A water valve's disc needs a lower pivot that carries 6.3 kN sideways and no torque while the disc swings 90°. Taking the pipe's centre as zero and measuring downward, the disc's 14 mm bore starts at 48.5 mm and runs up past the centre. A lined bush of 14 mm bore lies between 56.5 and 76.5 mm, and a taper plug closes the body at about 92.5 mm, a little higher or lower as its thread seats. The drive stem comes down the same disc bore to 28 mm above centre and must never be jammed by the plug. The pivot goes in from below through a rubber hole that grips it, and must come out the same way after years in water at up to 90 °C. We build 5,000 valves a year with one pivot each.

Bending sets the diameter. From the bush's middle to the disc's hub is 18 mm, so 6.3 kN gives 113 N m and about 430 MPa in a 13.92 mm bar. Stainless 420, bought tempered, yields at about 600 MPa and resists the water. Pressure on the bush is 6.3 kN over 14 x 20 mm, about 22 MPa.

The part is turned to one plain diameter, 0.08 mm under the 14 mm bores, so it slides through bush and disc alike. It is 117.5 mm long: it stands on the plug and ends 25 mm above centre. That leaves 3 mm to the drive stem, which takes up the scatter in the plug's seat.

Both ends have 1 mm chamfers, so the stem enters the rubber without cutting it. The lower end has an M6 hole, 12 mm deep. With the plug out, a screw there draws the stem.

CAD program (FreeCAD, mm):

```python
"""Lower stem. Goes in from below and stands on the plug; a screw in its end draws it out again."""

import FreeCAD as App
import Part
from FreeCAD import Vector

PIVOT_D = 14
STEM_PLAY = 0.08
SOCKET_Z = 28
PLUG_L = 10
PLUG_Z = -102.5
PIVOT_END, PIVOT_TOP, PULLER, STEM_EDGE = PLUG_Z + PLUG_L, SOCKET_Z - 3, (6, 12), 1  # the stems stay apart wherever the plug seats

stem = Part.makeCylinder((PIVOT_D - STEM_PLAY) / 2, PIVOT_TOP - PIVOT_END, Vector(0, 0, PIVOT_END))
stem = stem.makeChamfer(STEM_EDGE, [e for e in stem.Edges if isinstance(e.Curve, Part.Circle)])
puller = Part.makeCylinder(PULLER[0] / 2, PULLER[1], Vector(0, 0, PIVOT_END))

result = stem.cut(puller)
Part.show(result)
```
